A fan draws air from a flat chamber in a robot's base, and the joint between the chamber's wall and its screwed lid must hold 3 kPa of suction.

With the origin at the chamber's centre and the wall's top as height zero: the wall is a rectangle, 94 x 39 mm outside, with 5 mm corners, and is 1.8 thick. The lid's underside is flat. It lands on four posts, 6 mm across, at (±39.5, ±25.5), which stand 1.4 above the wall. The lid covers the whole wall.

An assembler lays the seal in by hand and can't see it once the lid is on, so it must find its own place. The lid may be taken off for repair. Both faces are moulded and may be uneven by a few tenths of a millimetre. Plan for 60,000 a year.

Moulded faces that are uneven by some tenths need a soft seal with real thickness. I use 2 mm closed-cell foam, cut on a steel-rule die. The posts stop the lid at 1.4 mm, so every gasket is squeezed by 30% however hard the screws are driven.

The strip is 4.6 mm wide and centred on the 1.8 mm wall. That leaves 1.4 mm on each side, so a slight shift doesn't open a leak.

Four ears reach out to the posts. Their 6.2 mm holes fit over the 6 mm posts with 0.1 mm all round, and hold the strip in place without glue while the lid goes on. The ears join the strip over a neck of more than 8 mm, so they don't tear off in handling.

The part in FreeCAD (millimetres):

```python
"""Chamber gasket."""

import FreeCAD as App
import Part
from FreeCAD import Vector

BOSS_D = 6
FOAM = 2
CHAMBER = (47, 19.5, 5)  # half length, half width, corner
DECK_SCREW = (39.5, 25.5)
GASKET_W = 4.6


def corners(x, y):
    return [(x, y), (-x, y), (-x, -y), (x, -y)]


def rounded_plate(x, y, corner):
    """Plate of half length x and half width y, with rounded upright edges."""
    plate = Part.makeBox(2 * x, 2 * y, FOAM, Vector(-x, -y, 0))
    upright = [e for e in plate.Edges if e.BoundBox.ZLength > FOAM / 2]
    return plate.makeFillet(corner, upright)


x, y, corner = (v + GASKET_W / 2 - 0.9 for v in CHAMBER)
screws = [Vector(px, py, 0) for px, py in corners(*DECK_SCREW)]
bosses = [Part.makeCylinder(BOSS_D / 2 + 3.3, FOAM, p) for p in screws]
holes = [Part.makeCylinder(BOSS_D / 2 + 0.1, FOAM, p) for p in screws]
opening = rounded_plate(x - GASKET_W, y - GASKET_W, corner - GASKET_W)

gasket = rounded_plate(x, y, corner).fuse(bosses).removeSplitter()
gasket = gasket.cut(holes + [opening]).removeSplitter()

result = gasket
Part.show(result)
```
